This body of an RJ45 keystone jack takes an IEC 60603-7 plug (opening 11.9 x 6.8 mm, latch slots 6.3 and 4.06 mm wide, catches 2.4 mm deep) and enters a 14.8 x 19.3 mm hole in 1.5 mm sheet from behind, its 14.5 x 16 mm face 8.3 mm ahead of the sheet. Measured from the face and its middle, which lies 1.0 mm above the middle of the plug opening, it seats an 11.5 x 13.9 mm board at 11.2 mm, guides eight 0.46 mm spring tips at 1.02 mm pitch ending at 9.2 mm, 0.75 mm up and sloping at 23 degrees, clears their loops (from 1.5 mm back, up to 6.7 mm high), houses their 9.2 mm wide carrier (from 9.6 mm back to the board, 2.2 to 6.98 mm high), retains an 11.5 x 14.0 mm block for the insulation displacement contacts (IDCs) by two 4.4 mm high barbs whose backs lie at 13.95 mm, and carries two levers, the wings, whose cheeks stand 14 mm apart, on 2.4 mm pins at 15.6 mm, 8.4 mm above and below, reaching inward to 6.05 mm from the centre. Each pin pushes rearward with up to 60 N, a plug pulls with 50 N, a finger must free the panel latch with under 25 N, and 1,000,000 V-0 bodies are needed yearly.

The many openings along one axis suit injection moulding in PC V0, drawn along the plug axis. A core from the rear reaches through a 6.3 mm passage and forms the plug catches. Four slides form the top of the panel latch, ramp, ears, side ribs, windows and pivot sockets. The mould's front half reaches in under the latch, where the ears and post keep the slides out.

The panel latch is a cantilever 9.6 mm wide and 1.1 mm thick, rooted at the rear. Its teeth must drop about 1.1 mm, which takes about 17 N at the tip. A thick post, webbed to the ears, keeps a pull from tipping the teeth out.

The pivot sockets are 1.0 mm deep where the pins push. A 0.6 mm deep groove, 0.5 mm ahead, lets the pins in from above and below.

Comb slots of 0.56 mm leave 0.05 mm beside each spring tip. The board rests on side ledges, 1.05 mm wide over most of their height. Windows 4.8 mm high take the barbs, with 0.25 mm behind them.

The part in FreeCAD (millimetres):

```python
"""Housing."""

import FreeCAD as App
import Part
from FreeCAD import Vector
from math import cos, radians, tan

DRAFT, WALL, PLAY, CORNER = 0.5, 1.05, 0.1, 0.4
SLOPE = tan(radians(DRAFT))
FACE_W, FACE_H, BODY_L, REAR_W = 14.5, 16.0, 17.6, 13.9
PANEL_FRONT, PANEL_BACK = 8.3, 10.0
LATCH_W, LATCH_T, LATCH_TIP, LATCH_TOP, LATCH_SAG, LATCH_R = 9.6, 1.1, 5.9, 11.4, 0.3, 2.2
POST_T, POST_R, POST_WEB = 1.7, 0.8, 9.4  # the latch's post is stiff and webbed to the ears, so that a pull doesn't tip the teeth out
TOOTH_W, TOOTH_TOP = 3.0, 12.3
LATCH_LEAD, TOOTH_KNEE = 10.55, (7.1, 11.8)  # the ramps begin at the tip, under the swing of the hole's edge, and flatten at a knee
RAMP_FOOT, RAMP_H = 5.4, 1.4  # fixed ramp under the nose
RIB_X, RIB_KNEE, RIB_BACK = 8.1, 5.7, [(11.8, FACE_H / 2), (16.2, 2.8)]
WINDOW_Y, WINDOW_L, WINDOW_H = 12.7, 1.5, 4.8
EAR_X, EAR_FOOT, EAR_KNEE, EAR_END, EAR_ROOT, EAR_TOP = 5.3, 10.6, 12.4, 18.7, 7.2, 10.3
PIVOT_Y, PIVOT_Z, PIVOT_D, PIVOT_GRIP = 15.6, 8.4, 2.6, 0.9
ENTRY_AHEAD, ENTRY_SNAP = 0.5, 0.3  # a pin comes down a groove ahead of its socket, and snaps back into it
JACK_W, JACK_H, JACK_FLOOR, JACK_DEPTH = 11.9, 6.8, -4.4, 8.5
KEY_W, KEY_FLOOR, TAB_W, CATCH_Y = 6.3, -6.1, 4.06, 2.4  # latch slots, and the depth of the catches
TAB_FLOOR = WALL - FACE_H / 2  # a full wall under the plug's latch
JACK_TOP = JACK_FLOOR + JACK_H
PITCH = 1.02
CONTACT_X = [(i - 3.5) * PITCH for i in range(8)]
FRONT_WALL, LIP_Y, COMB_BACK, COMB_SLOT, COMB_TOP, COMB_LEAD = 1.2, 1.8, JACK_DEPTH + WALL, 0.56, 1.8, 0.15
SPRING_ROOM_W, TAIL_ROOM_W, LOFT_W, LOFT_FLOOR, LOFT_TOP = 8.4, 9.4, 10.6, 3.5, 7.0
POCKET_W, POCKET_H = REAR_W - 2 * WALL, 14.2
CORING_X, CORING_W, CORING_TOP = 5.0, 1.5, -5.6
BOARD_Y = 11.2
SPRING_T = 0.46
SPRING_TIP, SPRING_ANGLE = (9.2, 0.75), 23  # 13 to 19 degrees with a plug in
COMB_FLOOR = SPRING_TIP[1] - SPRING_T / 2 * cos(radians(SPRING_ANGLE))


def drafted(width, z0, z1, y0, y1, radius=0):
    """A bar along Y that has its size at y0 and narrows toward y1."""
    # a core of constant section, and the margin around it at either end
    x, z0, z1 = width / 2 - radius, z0 + radius, z1 - radius
    (ya, a), (yb, b) = sorted([(y0, radius), (y1, radius - abs(y1 - y0) * SLOPE)])

    def wedge(u, v):
        """The core with its margins in X (u) and in Z (v)."""
        return Part.makeWedge(
            -x - u * a, ya, z0 - v * a, z0 - v * b, -x - u * b,
            x + u * a, yb, z1 + v * a, z1 + v * b, x + u * b,
        )

    if not radius:
        return wedge(1, 1)
    parts = [wedge(0, 1)]
    for sx in (-1, 1):
        for sz, z in (-1, z0), (1, z1):
            outline = [(0, ya), (a, ya), (b, yb), (0, yb), (0, ya)]
            profile = Part.Face(Part.makePolygon([Vector(sx * (x + r), y, z) for r, y in outline]))
            parts.append(profile.revolve(Vector(sx * x, 0, z), Vector(0, -sx * sz, 0), 90))
    return wedge(1, 0).multiFuse(parts).removeSplitter()


def prism(outline, x0, x1):
    """A side outline (y, z) drawn from x0 to x1."""
    wire = Part.makePolygon([Vector(x0, y, z) for y, z in [*outline, outline[0]]])
    return Part.Face(wire).extrude(Vector(x1 - x0, 0, 0))


def pair(shape, normal=Vector(1, 0, 0)):
    """A feature and its mirror image."""
    return shape.fuse(shape.mirror(Vector(0, 0, 0), normal))


def both_halves(upper):
    return upper + [(y, -z) for y, z in reversed(upper)]


def edges_along_x(shape):
    return [e for e in shape.Edges if e.BoundBox.XLength > PLAY]


def round_corner(shape, y, z, radius):
    """Rounds the corner of a prism's side outline at (y, z)."""
    edge = min(edges_along_x(shape), key=lambda e: (e.CenterOfMass.y - y) ** 2 + (e.CenterOfMass.z - z) ** 2)
    return shape.makeFillet(radius, [edge])


def outer_face(shape):
    """The face farthest along +X."""
    return max(shape.Faces, key=lambda f: f.CenterOfMass.x)


def front_face(shape):
    return min(shape.Faces, key=lambda f: f.CenterOfMass.y)


def plug_cavity():
    widen = JACK_DEPTH * SLOPE
    return drafted(JACK_W + 2 * widen, JACK_FLOOR - widen, JACK_TOP + widen, 0, JACK_DEPTH)


def stop_rib():
    """Bears on the back of the panel, and frames the window for the IDC block's barb."""
    notch = [(WINDOW_Y + WINDOW_L, WINDOW_H / 2), (WINDOW_Y, WINDOW_H / 2)]
    rib = prism(both_halves([*notch, (PANEL_BACK, RIB_KNEE), (PANEL_BACK, FACE_H / 2), *RIB_BACK]), REAR_W / 2, RIB_X)
    rib = rib.makeFillet(CORNER, [e for e in edges_along_x(rib) if abs(e.CenterOfMass.z) > WINDOW_H / 2 + PLAY])

    def sharp(edge):
        """The back and the upper edge of the window stay sharp."""
        c = edge.CenterOfMass
        return WINDOW_Y < c.y < WINDOW_Y + WINDOW_L + PLAY and -PLAY < c.z < WINDOW_H / 2 + PLAY

    return rib.makeFillet(0.2, [e for e in outer_face(rib).Edges if not sharp(e)])


def ear():
    """Carries one pivot of a wing."""
    side = [(EAR_FOOT, EAR_ROOT), (EAR_END, EAR_ROOT), (EAR_END, EAR_TOP), (EAR_KNEE, EAR_TOP), (EAR_FOOT, FACE_H / 2)]
    lug = prism(side, EAR_X, REAR_W / 2)
    for y, radius in (EAR_KNEE, 3.0), (EAR_END, 0.5):
        lug = round_corner(lug, y, EAR_TOP, radius)
    rim = [
        e for e in outer_face(lug).Edges
        if e.CenterOfMass.z > FACE_H / 2 and e.CenterOfMass.y < EAR_END - PLAY / 2
    ]
    return lug.makeFillet(0.35, rim)


def pivot_socket():
    """Has its full depth on the side that takes the load, and a shallower way in from above."""
    x, y, r = REAR_W / 2, PIVOT_Y - ENTRY_AHEAD, PIVOT_D / 2
    depth = PIVOT_GRIP + PLAY
    socket = Part.makeCylinder(r, depth, Vector(x - depth, PIVOT_Y, PIVOT_Z), Vector(1, 0, 0))
    diagonal = r * cos(radians(45))
    bend = Part.Arc(
        Vector(x, y - r, PIVOT_Z),
        Vector(x, y - diagonal, PIVOT_Z - diagonal),
        Vector(x, y, PIVOT_Z - r),
    ).toShape()
    sides = Part.makePolygon([
        Vector(x, y, PIVOT_Z - r),
        Vector(x, PIVOT_Y, PIVOT_Z - r),
        Vector(x, PIVOT_Y, PIVOT_Z),
        Vector(x, y + r, PIVOT_Z),
        Vector(x, y + r, EAR_TOP + PLAY),
        Vector(x, y - r, EAR_TOP + PLAY),
        Vector(x, y - r, PIVOT_Z),
    ])
    groove = Part.Face(Part.Wire([bend, *sides.Edges])).extrude(Vector(ENTRY_SNAP - PIVOT_GRIP, 0, 0))
    return socket.fuse(groove)


def panel_latch():
    """A cantilever from the rear, whose two teeth spring up in front of the panel."""
    root, post, roof = LATCH_TOP - LATCH_SAG, BODY_L - POST_T, FACE_H / 2
    lead = [(LATCH_TIP, LATCH_TOP - LATCH_T), (LATCH_TIP, LATCH_LEAD), TOOTH_KNEE]
    side = [lead[0], (post, root - LATCH_T), (post, roof + POST_R), (post - POST_R, roof), (BODY_L, roof), (BODY_L, root),
            (LATCH_TIP, LATCH_TOP)]
    latch = prism(side, -LATCH_W / 2, LATCH_W / 2)
    for y, z, radius in (post, root - LATCH_T, POST_R), (BODY_L, root, LATCH_R):
        latch = round_corner(latch, y, z, radius)
    latch = latch.cut(prism([(LATCH_TIP, TOOTH_TOP), *lead[1:]], -LATCH_W / 2, LATCH_W / 2))
    tooth = [(PANEL_FRONT, root), (PANEL_FRONT, TOOTH_TOP), (PANEL_FRONT - 0.2, TOOTH_TOP), *lead[:0:-1]]
    latch = latch.fuse(pair(prism(tooth, LATCH_W / 2 - TOOTH_W, LATCH_W / 2)))
    web = [(post, roof), (BODY_L, roof), (BODY_L - CORNER, POST_WEB), (post, POST_WEB)]
    return latch.fuse(prism(web, -EAR_X, EAR_X))


def comb():
    """Teeth in the plug's stop wall keep the spring tips apart; their backs and tops are pointed."""
    width = PITCH - COMB_SLOT
    tooth = Part.makeBox(
        width, COMB_BACK - JACK_DEPTH, COMB_TOP - COMB_FLOOR, Vector(-width / 2, JACK_DEPTH, COMB_FLOOR)
    )
    pointed = [
        e for e in tooth.Edges
        if e.BoundBox.XLength < COMB_LEAD
        and (e.CenterOfMass.y > COMB_BACK - COMB_LEAD or e.CenterOfMass.z > COMB_TOP - COMB_LEAD)
    ]
    tooth = tooth.makeChamfer(COMB_LEAD, pointed)
    return [tooth.translated(Vector(x + PITCH / 2, 0, 0)) for x in CONTACT_X[:-1]]


grow, widen, under = 2 * BODY_L * SLOPE, (BOARD_Y - CATCH_Y) * SLOPE, -FACE_H / 2
housing = drafted(FACE_W + grow, under - grow / 2, grow / 2 - under, BODY_L, 0, radius=0.55)
housing = housing.makeFillet(0.25, front_face(housing).Edges)
# the sides step in behind the stop ribs, under the wings' cheeks
relief = [(y - CORNER, z) for y, z in [(EAR_END, EAR_TOP), (RIB_BACK[0][0], EAR_TOP), *RIB_BACK]]
housing = housing.cut(pair(prism(both_halves(relief), REAR_W / 2, RIB_X)))
housing = housing.fuse(pair(stop_rib()))
housing = housing.fuse(pair(pair(ear()), Vector(0, 0, 1)))
housing = housing.fuse(panel_latch())
ramp = [(RAMP_FOOT, under), (PANEL_FRONT - 0.5, under - RAMP_H), (PANEL_FRONT, under - RAMP_H), (PANEL_FRONT, under)]
housing = housing.fuse(prism(ramp, -LATCH_W / 2, LATCH_W / 2))

# plug opening; its steps are the two catches for the plug's latch
housing = housing.cut(plug_cavity())
for width, floor in (KEY_W, KEY_FLOOR), (TAB_W, TAB_FLOOR):
    housing = housing.cut(Part.makeBox(width, CATCH_Y, -floor, Vector(-width / 2, 0, floor)))
opening = min(front_face(housing).Wires, key=lambda wire: wire.Length)
housing = housing.makeChamfer(0.2, opening.Edges)

coring = drafted(CORING_W, TAB_FLOOR, CORING_TOP, BOARD_Y, FRONT_WALL, CORNER)
for room in (
    drafted(POCKET_W, -POCKET_H / 2, POCKET_H / 2, BODY_L, BOARD_Y, radius=CORNER),  # for board and IDC block
    drafted(TAIL_ROOM_W, TAB_FLOOR - widen, LOFT_FLOOR + WALL, BOARD_Y, COMB_BACK),  # for the carrier, between the board's ledges
    drafted(LOFT_W, LOFT_FLOOR, LOFT_TOP, BOARD_Y, FRONT_WALL),  # for the hairpins
    drafted(SPRING_ROOM_W, JACK_TOP - PLAY, LOFT_FLOOR + WALL, BOARD_Y, LIP_Y),  # for the springs' arms
    drafted(KEY_W + 2 * widen, TAB_FLOOR - widen, COMB_FLOOR - WALL, BOARD_Y, CATCH_Y),  # for the plug's latch and nose
    coring.translated(Vector(-CORING_X, 0, 0)),
    coring.translated(Vector(CORING_X, 0, 0)),
):
    housing = housing.cut(room)

comb_w = 7 * PITCH + COMB_SLOT + 2 * COMB_LEAD
housing = housing.cut(
    Part.makeBox(comb_w, COMB_BACK - JACK_DEPTH, JACK_H / 2, Vector(-comb_w / 2, JACK_DEPTH, COMB_FLOOR))
)
for tooth in comb():
    housing = housing.fuse(tooth)
housing = housing.cut(Part.makeBox(2 * RIB_X, WINDOW_L, WINDOW_H, Vector(-RIB_X, WINDOW_Y, -WINDOW_H / 2)))
housing = housing.cut(pair(pair(pivot_socket()), Vector(0, 0, 1)))

result = housing.removeSplitter()
Part.show(result)
```
